It encloses a drone's three lithium cells and forms most of the craft's upper body, at 50,000 a year, and has to meet UL 94 V-0. With x aft from the craft's centre and z from the floor, it is welded to a tray, x −45 to 54.7, ±27.8 wide, top at z 54.6; on the tray stand the cells (x −37 to 51, ±18, up to z 80.4) and an upright circuit module (x −42.5 to −39.5, ±20, up to 76.6) whose plug, 16 × 5 at z 58, points forward and takes 10 N when the pack is pushed home. A rib across the tray, up to z 57.4, backs the module's lower edge. A tail cap meets it at x 54.7 in an arched section of 29.3 half width at z 43, top 88.2, exponent 3.8, leaning in 1.2°, with a stripe 29 wide raised 0.7 along its top and a flat latch sliding on that face; fins below reach z 46.7, and two 0.9 mm leads leave on the left at x −35.8.

The tail cap gives the section, so I carry it forward, stripe and all, as a 1.2 mm skin in flame-rated PC-ABS, 1.9 mm thick under the stripe, drawn upward off one core.

The end walls stand on the tray, while the flanks run on down to z 47.5 as skirts that hide it and stay 0.8 mm above the fins. An opening about 17 mm wide lets the plug through the front wall, and a notch in the left skirt passes the leads.

The push on the plug must not reach the cells. It comes in at z 58, just above the tray's rib, which takes most of it but would let the module tip aft. A bulkhead therefore hangs from the roof just behind the module, down to z 59.5, in two halves, each braced by a rib that runs aft beside the cells, with 0.3 mm radii at the roots.

The rear wall's outer face is square, not drafted, because the latch slides on it; a side slide forms it. Two lips there, 1 mm long, locate the tail cap for welding.

The part in build123d (millimetres):

```python
"""Battery shell."""

import math
from bisect import bisect
from itertools import accumulate
from build123d import *

DRAFT = 1
WALL = 1.2
CORNER_R, ROOT_R = 0.6, 0.3  # inside the mouldings: between walls, and at the roots of ribs
SHUT_OFF = 4
PLUG_Z = 58
PLUG = (16, 5)
COVER_Z = 53.2
WAIST = 43  # the body's widest line
BODY_HALF, BODY_TOP, BODY_FULL = 29.3, 88.2, 3.8
BATTERY_X = -45
CAP_X = 54.7
SKIRT_Z = 47.5
STRIPE_HALF, STRIPE_H = 14.6, 0.7
TRAY_Z = COVER_Z + 0.2
TRAY_TOP = TRAY_Z + WALL
CELL = (88, 36, 8.6)
MODULE_X = -39.5
BULKHEAD_Y, BULKHEAD_Z, BUTTRESS = 11, 59.5, 9  # between the module and the cells
NOTCH_X = -35.8
AFT = Plane.YZ  # for pieces moulded along the body: their x is the craft's y, their y its z


def tan(degrees):
    return math.tan(math.radians(degrees))


def prism(near, far, r=0):
    """The flat-sided solid between two polygons, its long edges rounded to r."""
    sides = [(a, b, d, c) for a, b, c, d in zip(near, near[1:] + near[:1], far, far[1:] + far[:1])]
    solid = Solid(Shell([Face(Wire.make_polygon(corners)) for corners in (near, far, *sides)]))
    middles = [(Vector(a) + Vector(b)) / 2 for a, b in zip(near, far)]
    return solid.fillet(r, [e for e in solid.edges() if any((e.center() - m).length < 1e-4 for m in middles)]) if r else solid


def drafted(points, z0, z1, draft=DRAFT, r=0):
    """A solid from an outline at z0 to z1, its sides leaning in by the draft and its corners rounded to r."""
    outline = [Vector(*p) for p in points]
    sides = list(zip(outline, outline[1:] + outline[:1]))
    turn = math.copysign(1, sum(a.cross(b).Z for a, b in sides))
    inward = [Vector(0, 0, turn).cross(b - a).normalized() for a, b in sides]
    mitres = [(m + n) / (1 + m.dot(n)) for m, n in zip(inward[-1:] + inward[:-1], inward)]
    return prism(*([p + m * inset + Vector(0, 0, z) for p, m in zip(outline, mitres)] for z, inset in ((z0, 0), (z1, abs(z1 - z0) * tan(draft)))), r)


def slab(x, y, z, draft=DRAFT, r=0):
    """A drafted block over the spans x and y, full size at z[0]; a single number is a half width."""
    (x0, x1), (y0, y1) = ((s if isinstance(s, tuple) else (-s, s)) for s in (x, y))
    return drafted([(x0, y0), (x1, y0), (x1, y1), (x0, y1)], *z, draft, r)


def span(middle, size):
    return middle - size / 2, middle + size / 2


def arch(half, high, full, base=0):
    """The body's section above its waist (below it, if high is negative): a superellipse that leans in by the draft."""
    lean, turns = abs(high) * tan(1.2), [k * math.pi / 400 for k in range(401)]
    rise = [math.sin(t) ** (2 / full) if 0 < k < 400 else 0 for k, t in enumerate(turns)]
    fine = [Vector((half - lean * r) * math.copysign(abs(math.cos(t)) ** (2 / full), math.cos(t)), base + (high - base) * r) for t, r in zip(turns, rise)]
    run = [0, *accumulate((b - a).length for a, b in zip(fine, fine[1:]))]
    spots = [(bisect(run, s := run[-1] * k / 16) - 1, s) for k in range(1, 16)]
    points = [fine[0], *(fine[i] + (fine[i + 1] - fine[i]) * ((s - run[i]) / (run[i + 1] - run[i])) for i, s in spots), fine[-1]]
    ways = [Vector(-lean, way * high).normalized() * (run[-1] / 16) for way in (1, -1)]
    return Edge.make_spline(points, ways, parameters=list(range(17)), scale=False)


def closed(edge):
    return Wire([edge, Edge.make_line(edge @ 1, edge @ 0)])


def inside_corners(solid, *picks):
    """The picked edges at which two faces of a solid meet in a sharp inside corner."""
    normals = {}
    for face in solid.faces():
        for edge in face.edges():
            if all(pick(edge) for pick in picks):
                normals.setdefault(edge, []).append(face.normal_at(edge @ 0.5))
    return [edge for edge, (a, *_, b) in ((e, n) for e, n in normals.items() if len(n) > 1) if a.dot(b) < 0.7 and solid.is_inside(edge @ 0.5 + (a - b) * 0.02)]


def row_plane(x, lean):
    return Plane((x, 0, WAIST), (0, 1, 0), (math.cos(math.radians(lean)), 0, math.sin(math.radians(lean))))


def hull(x0, x1, inset=0, raised=0):
    """The battery's section from the waist up, drawn out along x."""
    outline = closed(arch(BODY_HALF - inset, BODY_TOP + raised - WAIST - inset, BODY_FULL))
    return Solid.extrude(Face(row_plane(x0, 0) * outline), (x1 - x0, 0, 0))


def battery_room(inset=WALL):
    """Inside the shell, between its end walls, of which the rear one thickens upward by its draft."""
    ends = slab((BATTERY_X + inset - 0.1, CAP_X - inset + 0.1), 40, (WAIST, BODY_TOP), 0.6)
    room = (hull(BATTERY_X - 1, CAP_X + 1, inset) & ends).solid()
    return room.fillet(CORNER_R, room.edges() - room.faces().sort_by(Axis.Z)[0].edges())


def shell_length():
    """Above the skirt's edge and behind the drafted front face."""
    return slab((BATTERY_X, CAP_X + 2), 40, (SKIRT_Z, BODY_TOP + 2), 0.6)


def tongues():
    """Two lips on the shell's rear face that locate the tail cap for welding."""
    ring = cap_hull(CAP_X - 0.2, CAP_X + 1, WALL + 0.1, 3).cut(cap_hull(CAP_X - 1, CAP_X + 2, WALL + 1, -3))
    return [(ring & slab(span(side * 23, 18), (TRAY_TOP + 1, BODY_TOP), (CAP_X - 1, CAP_X + 2), 2)).moved(AFT.location) for side in (-1, 1)]


def lead_notch():
    """The two leads pass the skirt here, well ahead of the fins below."""
    return slab(span(NOTCH_X, 3.4), (-BODY_HALF - 2, -BODY_HALF + WALL + 1), (SKIRT_Z - 1, SKIRT_Z + 3.2), 3)


def plug_way():
    """The plug passes the front wall here."""
    return slab((BATTERY_X - 1, BATTERY_X + 3), PLUG[0] / 2 + 1.1, (SKIRT_Z, PLUG_Z + PLUG[1] / 2 + 0.1), SHUT_OFF)


def cap_hull(x0, x1, inset, lean, raised=0):
    """The tail cap's section from x0 to x1 in its own axes, narrowing aft."""
    shrink = (x1 - x0) * tan(lean)
    return Solid.make_loft([closed(arch(BODY_HALF - inset - d, BODY_TOP + raised - WAIST - inset - d, BODY_FULL, d - 3 * bool(inset))).moved(Location((0, WAIST, x)))
                            for x, d in ((x0, 0), (x1, shrink))], ruled=True)


with BuildPart() as part:
    add(hull(BATTERY_X, CAP_X))
    add(hull(BATTERY_X, CAP_X, raised=STRIPE_H) & slab((-50, 60), STRIPE_HALF + 0.3, (BODY_TOP - 5, BODY_TOP + 2), 5))
    add(shell_length(), mode=Mode.INTERSECT)
    add(hull(BATTERY_X - 2, CAP_X + 2, WALL) & slab((-60, 70), 40, (WAIST, TRAY_TOP), 0), mode=Mode.SUBTRACT)  # the end walls stand on the tray
    add(battery_room(), mode=Mode.SUBTRACT)
    add(plug_way(), mode=Mode.SUBTRACT)
    with BuildPart():  # a buttressed bulkhead stops the module tipping aft, and keeps it off the cells
        for side in (-1, 1):
            add(slab(span(MODULE_X + 0.85, 1.2), span(side * (BULKHEAD_Y + 10), 20), (BULKHEAD_Z, BODY_TOP), -0.5))
            add(slab((MODULE_X + 0.75, MODULE_X + BUTTRESS), span(side * (CELL[1] / 2 + 1.3), 1.2), (BULKHEAD_Z, BODY_TOP), -0.5))
        add(hull(BATTERY_X, CAP_X, WALL / 2), mode=Mode.INTERSECT)
    fillet(inside_corners(part.part, lambda e: BATTERY_X + 3 < e.center().X < MODULE_X + BUTTRESS + 1 and e.length > 3), ROOT_R)
    add(tongues())
    add(lead_notch(), mode=Mode.SUBTRACT)

result = part.part
```
